The control box on our picking robot needs a lid that also serves as the table for a fruit crate: 60 N when full, on a foot of 352 x 230. Put the datum at the centre of the box's rim, z up, front toward −y. The walls measure 456 x 340 outside. A foam strip on the rim is 3 mm thick and should be squeezed to 2.

Two hinges screw to a face 4 mm outside the front wall, with M3 at x = ±94 and ±116, z = −8.5. At the rear, two 5 mm latch pins sit at x = ±190 and the same height. M4 screws hold two stays at (±200, −40) and a handle at (±48, 140). The hinges' lower halves begin at z = −19.

It stands in the rain and is opened for service. Quantity: 60 a year.

A flat panel with four skirts does the job: 1.5 mm DC01, laser cut, bent and powder coated. Under 60 N spread over the crate's foot at mid panel it sags about 0.9 mm, taken as a plate resting on its rim, so it needs no ribs.

The skirts' outer faces lie 4 mm outside the walls all round, where the hinges want them. That leaves 2.5 mm of play to the box, and the lid measures 464 x 348. The skirts hang 22 mm from the top and end at z = −18.5. They shed water outside the foam and stay above the hinges' lower halves. Their ends stop 4.5 mm short of the corners, so the four bends do not meet and no corner has to be welded.

The front skirt has holes for press-in M3 nuts, as the sheet is too thin to tap. The latch pins' 5 mm holes are in the rear skirt. Stays and handle get plain 4.5 mm holes in the panel. These four lie inside the foam, and each leaves a gap of 0.25 mm round its screw, through which rain would seep into the box. So the heads of the stays' screws and the feet of the handle, which all sit on top of the panel, are bedded in neutral-cure silicone, which doesn't attack the steel. Whoever takes one off in service cleans its seat and beds it afresh.

The model, in CadQuery:

```python
"""Box lid. Its skirts hang outside the gasket, and shed water clear of the walls.
The origin is the middle of the panel's top face, 3.5 above the box's rim."""

import cadquery as cq

CLEAR = {2.5: 2.9, 3: 3.4, 4: 4.5, 5: 5.5, 6: 6.6, 8: 9, 10: 11, 16: 17}
CLINCH = {3: (4.2, 6.3, 1.5), 4: (5.4, 7.9, 2), 5: (6.4, 8.7, 2), 6: (8.7, 11, 4)}  # self-clinching nuts, for the threads in sheet: hole, body, height
BOX_W = 456
BOX_H = 280
BOX_D = 340
BOX_T = 1.5
LID_SKIRT = 22
LID_PLAY = 2.5
SKIRT_FACE = LID_PLAY + BOX_T
HINGE_X = 105
HINGE_HOLES = (22, 10)
LATCH_X = 190
LATCH_Z = 236
LATCH_REACH = 32
LATCH_PIN = 5
HANDLE_Y = 140
HANDLE = (96, 32)
STAY_AT = (200, -40)  # where each wire stay is screwed to the lid

HINGE_Z = BOX_H - LID_SKIRT
STAY_BOLTS = [(s * STAY_AT[0], STAY_AT[1]) for s in (-1, 1)]
LATCH_PINS = [(s * LATCH_X, LATCH_Z + LATCH_REACH) for s in (-1, 1)]
HANDLE_BOLTS = [(s * HANDLE[0] / 2, HANDLE_Y) for s in (-1, 1)]


def hinge_bolts(leaf):
    return [(s * HINGE_X + t * HINGE_HOLES[0] / 2, HINGE_Z + leaf * HINGE_HOLES[1]) for s in (-1, 1) for t in (-1, 1)]


def channel(plane, half, width):
    """A panel with a skirt bent down at each side, with inner radius BOX_T."""
    r = 2 * BOX_T
    return (
        cq.Workplane(plane)
        .moveTo(half, -LID_SKIRT)
        .vLineTo(-r)
        .tangentArcPoint((half - r, 0), relative=False)
        .hLineTo(r - half)
        .tangentArcPoint((-half, -r), relative=False)
        .vLineTo(-LID_SKIRT)
        .hLineTo(BOX_T - half)
        .vLineTo(-r)
        .tangentArcPoint((r - half, -BOX_T), relative=False)
        .hLineTo(half - r)
        .tangentArcPoint((half - BOX_T, -r), relative=False)
        .vLineTo(-LID_SKIRT)
        .close()
        .extrude(width, both=True)
    )


x, y, relief = BOX_W / 2 + SKIRT_FACE, BOX_D / 2 + SKIRT_FACE, 3 * BOX_T
lid = channel("YZ", y, x - relief).union(channel("XZ", x, y - relief))

# the stays' screw heads and the handle's feet are bedded in neutral-cure silicone, as their holes lie inside the gasket
lid = lid.faces(">Z").workplane(origin=(0, 0, 0)).pushPoints(STAY_BOLTS + HANDLE_BOLTS).hole(CLEAR[4])

hinge_holes = (
    cq.Workplane("XZ", origin=(0, -BOX_D / 2, -BOX_H))
    .pushPoints(hinge_bolts(1))
    .circle(CLINCH[3][0] / 2)
    .extrude(2 * SKIRT_FACE)
)
latch_holes = (
    cq.Workplane("XZ", origin=(0, BOX_D / 2, -BOX_H))
    .pushPoints(LATCH_PINS)
    .circle(LATCH_PIN / 2)
    .extrude(-2 * SKIRT_FACE)
)

result = lid.cut(hinge_holes).cut(latch_holes)
```
